- The rotor of a servo motor has to be balanced at both ends of its magnet core, where weights can be added but nothing may be drilled.
- Shaft: steel, 45 mm, with an 8 mm keyway running under the seat.
- Core: 96 mm across and 110 long; its magnets reach 110 mm across.
- At the front, 4 mm are free between the core and a 54 mm collar on the shaft. A fixed bearing housing with a 90 mm bore ends in the same plane as that collar.
- Must not draw flux from the magnets' ends.
- Up to 3,500 rpm and 100 °C.
- 6,000 a year.

Ordinary steel this close to the magnets would leak their flux, so the ring is 304 stainless. A flat ring with holes is quickest cut by laser from 4 mm sheet, which fills the space between collar and core. Only the bore is then turned.

The bore is 44.94 mm, 0.06 under the shaft. Stainless grows more than the shaft's steel: over 80 K the fit loses about 0.02 mm, and 0.04 still grips. A 0.5 mm chamfer on one side leads the ring on.

Eight 6 mm holes at radius 35 take the balancing weights. A weight can thus go within 22.5° of any heavy spot's opposite side, or be shared between two holes.

The outside is 85 mm, which keeps 2.5 mm from the fixed housing's bore all round.

The model, in CadQuery:

```python
"""Balance ring."""

import cadquery as cq

LEAD = 0.5
CORE_SEAT_D = 45
POLES = 8
BALANCE_D, BALANCE_T, BALANCE_FIT, BALANCE_HOLE, BALANCE_HOLE_R = 85, 4, 0.06, 6, 35

bore = (CORE_SEAT_D - BALANCE_FIT) / 2
result = (
    cq.Workplane("XZ")
    .polyline([(bore + LEAD, 0), (BALANCE_D / 2, 0), (BALANCE_D / 2, BALANCE_T), (bore, BALANCE_T), (bore, LEAD)])
    .close()
    .revolve(360, (0, 0), (0, 1))
    .copyWorkplane(cq.Workplane("XY"))
    .polarArray(BALANCE_HOLE_R, 0, 360, POLES)  # seats for balancing weights
    .circle(BALANCE_HOLE / 2)
    .cutThruAll()
)
```
